Two short gear shafts in a robot's wrist each run in a cartridge, and this is its outer body. It holds two 6202 bearings (35 mm outside, 11 wide) with 28 mm between them; a 19 mm shaft collar turns in that space. In one place it sits 48 mm deep in a 60 mm bore. In the other only 20 mm are held. There it also carries a 60 × 85 × 13 bearing at its outer end, loaded with up to 7 kN centred 21.5 mm outside the housing, and a 60 mm lip seal rubs on it. In both places an M6 set screw in the housing presses on its outside, 10 mm from its inner end. It must come out for repairs without damage. 200 are needed a year.

One shape serves both places if its outside is at once fit, bearing seat and seal track. So the 60.012 mm outside is ground over its whole 48 mm, but for one groove. That gives 12 µm of interference in the bore, tight enough to stay and light enough to draw out. But on this ground outside the set screw would raise a burr, which would score the bore on the way out. So the screw presses on the floor of a groove, 7 mm wide and 1 deep, centred 10 mm from the inner end. It is turned all round, so the sleeve goes in at any angle; a flat would have to be lined up with the screw. Its edges are bevelled, because they slide past the seal's lip. Where only 20 mm are held, the groove leaves two bands of the fit, each 5.5 mm long, with their middles 13.5 mm apart. The load presses the outer one with 7,000 × 38.25 / 13.5 = 19,800 N, or 60 MPa, which the iron housing bears easily.

I turn and bore it from C45 in two chuckings. As turned, C45 is too soft for the seal's lip, which needs a track of at least 45 HRC. So the band from 15 to 26 mm from the flanged end is induction-hardened to 50 to 55 HRC, at least 1 mm deep. That may move the bearing seats by a few µm, so they are bored to size after it, each in one more chucking, and the outside is ground last. Each end has a seat 11 mm deep for a 6202, and the 30 mm bore between them leaves a 2.5 mm shoulder for each outer ring and clears the collar.

A flange 66 mm wide and 2 thick stops the sleeve on the housing, or holds the large bearing's inner ring. Two M5 threads in the flanged end take a puller.

At the housing's mouth the load makes 7,000 × 21.5 / 19,880 = 7.6 MPa, so fits and bearings set the wall, not strength.

The part in FreeCAD (millimetres):

```python
"""Bearing sleeve."""

import FreeCAD as App
import Part
from FreeCAD import Vector

X, Z, ORIGIN = Vector(1, 0, 0), Vector(0, 0, 1), Vector(0, 0, 0)
CHEEK_FLOOR = -86
PITCH = {3: 0.5, 4: 0.7, 5: 0.8, 6: 1, 8: 1.25, 10: 1.5, 12: 1.75, 16: 2, 20: 2.5}
SNUG = 0.012
SEATED = 0.009
LEAD_IN = 0.5


def spun(corners, at=ORIGIN):
    """Corners (radius, height) revolved about Z."""
    points = [at + X * r + Z * z for r, z in corners]
    return Part.Face(Part.makePolygon(points + points[:1])).revolve(at, Z, 360)


def tapped(spot, d, depth):
    """A blind tapped hole, going up from spot."""
    r, pitch = d / 2, PITCH[d]
    core, floor = r - pitch / 2, depth + 2 * pitch
    return spun([(0, -1), (r, -1), (r, depth), (core, depth), (core, floor), (0, floor + 0.36 * core)], spot)


def contour(steps, side):
    """The corners (radius, z) of a turned outside (side 1) or bore (side -1), with a lead-in on each edge."""
    ends, corners = [sum(length for _, length in steps[:k]) for k in range(len(steps) + 1)], []
    for k, (d, _) in enumerate(steps):
        for other, z, way in ((k - 1, ends[k], 1), (k + 1, ends[k + 1], -1)):
            proud = not 0 <= other < len(steps) or (d - steps[other][0]) * side > 0
            corners += [(d / 2 - side * LEAD_IN, z), (d / 2, z + way * LEAD_IN)][::way] if proud else [(d / 2, z)]
    return corners


MITRE_BACK = 36
SPACER_T = 2
SLEEVE_FRONT = MITRE_BACK + SPACER_T
SLEEVE_LONG = 2 - CHEEK_FLOOR - SLEEVE_FRONT
LOCK_GROOVE = (58, 7)  # diameter and width; the housing's set screw presses on its floor, so that no burr stands above the fit
LOCK_END = 10 - LOCK_GROOVE[1] / 2  # from the groove to the inner end; the screw is 10 from it

# steps (diameter, length) from z = 0
outside = [(66, 2), (60 + SNUG, SLEEVE_LONG - 2 - LOCK_GROOVE[1] - LOCK_END), LOCK_GROOVE, (60 + SNUG, LOCK_END)]
inside = [(35 - SEATED, 11), (30, SLEEVE_LONG - 22), (35 - SEATED, 11)]  # induction-hardened from z = 15 to 26, where the seal runs, then ground outside

sleeve = spun(contour(outside, 1) + contour(inside, -1)[::-1])
puller = [tapped(Vector(0, y, 0), 5, 10) for y in (-48 / 2, 48 / 2)]

result = sleeve.cut(puller)
Part.show(result)
```
